The starboard winglet of a model airplane plugs into the wing without tools. Design the plug, which is glued to the winglet. Datum: the mouth of the socket.

- Socket: a flat slot, 34.7 × 3.55 mm at the mouth, 17 mm deep, narrowing by 0.55° a side and open at its inner end. Free depth in all: 23 mm.
- A web, 1.6 mm thick, crosses the slot 4.5 mm ahead of its middle, from 5 mm deep inward. The port socket is the mirror image, so that a winglet of the wrong side can't be plugged in upright.
- Winglet: its middle surface starts at the mouth, 1.5 mm above the slot's middle, and turns up on a 10 mm radius to 65°. A pocket 24 mm wide follows the underside of this surface for 30 mm.
- Air load: 8 N square to the winglet, about 70 mm from the mouth; 7 N of it pulls outward.
- It must not rattle, must hold in flight, and must come out with a hand pull under 25 N.
- 1,500 a year.

Catches that bend at every rigging want nylon, and the shape wants a mould: PA6.

The tongue is 34 mm wide, 3 thick and 22 long. A leg, 24 mm wide, follows the winglet's bend for 30 mm. The air load bends it most at the mouth: 8 × 70 = 560 N·mm on 24 × 3² / 6 = 36 mm³, or 16 MPa.

Slits free an arm 2.4 mm thick along each edge. Its barb stands 0.8 mm out and clicks behind the socket's open end. Passing the slot's narrow end bends the arm by 0.6 mm over 13 mm, a strain of 1.5 × 2.4 × 0.6 / 13² = 1.3%, easy for nylon. The barb slopes both ways, so it also lets go; I expect a pull of 10 to 20 N, to be tested. The slits end in round roots.

Two thin ribs on each face are 0.04 mm too high for the slot. They crush on first fitting and take up the play. A slot 2.4 mm wide passes the web.

The part in CadQuery (millimetres):

```python
"""Winglet tongue."""

import math
import cadquery as cq

CANT, WINGLET_BEND = 65, 10
TONGUE_W = 34
TONGUE_T = 3
TONGUE_L = 22
LEG_W = 24
LEG_RUN = 30
SOCKET_L = 17
SOCKET_DRAFT = 0.55
SOCKET_SLOT = (TONGUE_T + 0.55, TONGUE_W + 0.7)
BARB, BARB_RAMP, CRUSH_Y, CRUSH_W, CRUSH = 0.8, 1.2, 10, 1.2, 0.04
KEY_Y, KEY_T, KEY_DEPTH = 4.5, 1.6, 5  # a web ahead of the socket's middle stops the other side's winglet


def winglet_path(run, up=0):
    """x and z from the wing tip of a point so far along the winglet and so far off its chord surface."""
    angle = min(run / WINGLET_BEND, math.radians(CANT))
    straight, c, s = run - angle * WINGLET_BEND, math.cos(angle), math.sin(angle)
    return (WINGLET_BEND - up) * s + straight * c, WINGLET_BEND - (WINGLET_BEND - up) * c + straight * s


def under_winglet(run, depth):
    """In XZ, what lies under the winglet's chord surface up to that run: a layer of that depth."""
    bend = WINGLET_BEND * math.radians(CANT)
    x, z = winglet_path(run)
    return (
        cq.Workplane("XZ")
        .moveTo(0, 0)
        .threePointArc(winglet_path(bend / 2), winglet_path(bend))
        .lineTo(x, z)
        .lineTo(winglet_path(run, -depth)[0], z)
        .lineTo(*winglet_path(run, -depth))
        .lineTo(*winglet_path(bend, -depth))
        .threePointArc(winglet_path(bend / 2, -depth), (0, -depth))
        .close()
    )


def socket_draft(depth):
    return depth * math.tan(math.radians(SOCKET_DRAFT))


def make_winglet_tongue():
    """The right one. x points outboard from the socket's mouth, y forward from the slot's middle, and z up from the tongue's upper face, 1.5 mm above the slot's middle. A sprung arm at each edge clicks behind the socket and draws it in; its barb is ramped both ways, so that a pull of 10 to 20 N frees the winglet."""
    half, catch = TONGUE_W / 2, SOCKET_SLOT[1] / 2 - socket_draft(SOCKET_L)
    foot = (catch + CRUSH - half) * BARB_RAMP / BARB - SOCKET_L
    side = [(0, half), (foot, half), (foot - BARB_RAMP, half + BARB), (foot - BARB_RAMP - 0.5, half + BARB), (-TONGUE_L, half - BARB), (-TONGUE_L, half - 2.4), (-5, half - 2.4),
            (-5, half - 4.4), (-TONGUE_L + 1, half - 4.4), (-TONGUE_L, half - 5.4)]
    rib = [(-depth, SOCKET_SLOT[0] / 2 - socket_draft(depth) + CRUSH) for depth in (0.5, SOCKET_L)] + [(-SOCKET_L - 2, TONGUE_T / 2 - 0.1)]
    part = (
        cq.Workplane("XY")
        .polyline([*side, *((x, -y) for x, y in reversed(side))])
        .close()
        .extrude(-TONGUE_T)
        .pushPoints([(-TONGUE_L, KEY_Y)])
        .slot2D(2 * (TONGUE_L - KEY_DEPTH + 1.5), KEY_T + 0.8)
        .cutBlind(-TONGUE_T)
        .pushPoints([(-5, half - 3.4), (-5, 3.4 - half)])  # round roots of the arms
        .circle(1)
        .cutBlind(-TONGUE_T)
    )
    for y in (CRUSH_Y, -CRUSH_Y):  # crush ribs take up the play in the socket
        part = part.union(
            cq.Workplane("XZ", origin=(0, y, -TONGUE_T / 2))
            .polyline([*rib, *((x, -z) for x, z in reversed(rib))])
            .close()
            .extrude(CRUSH_W / 2, both=True)
        )
    return part.union(under_winglet(LEG_RUN, TONGUE_T).extrude(LEG_W / 2, both=True))


result = make_winglet_tongue()
```
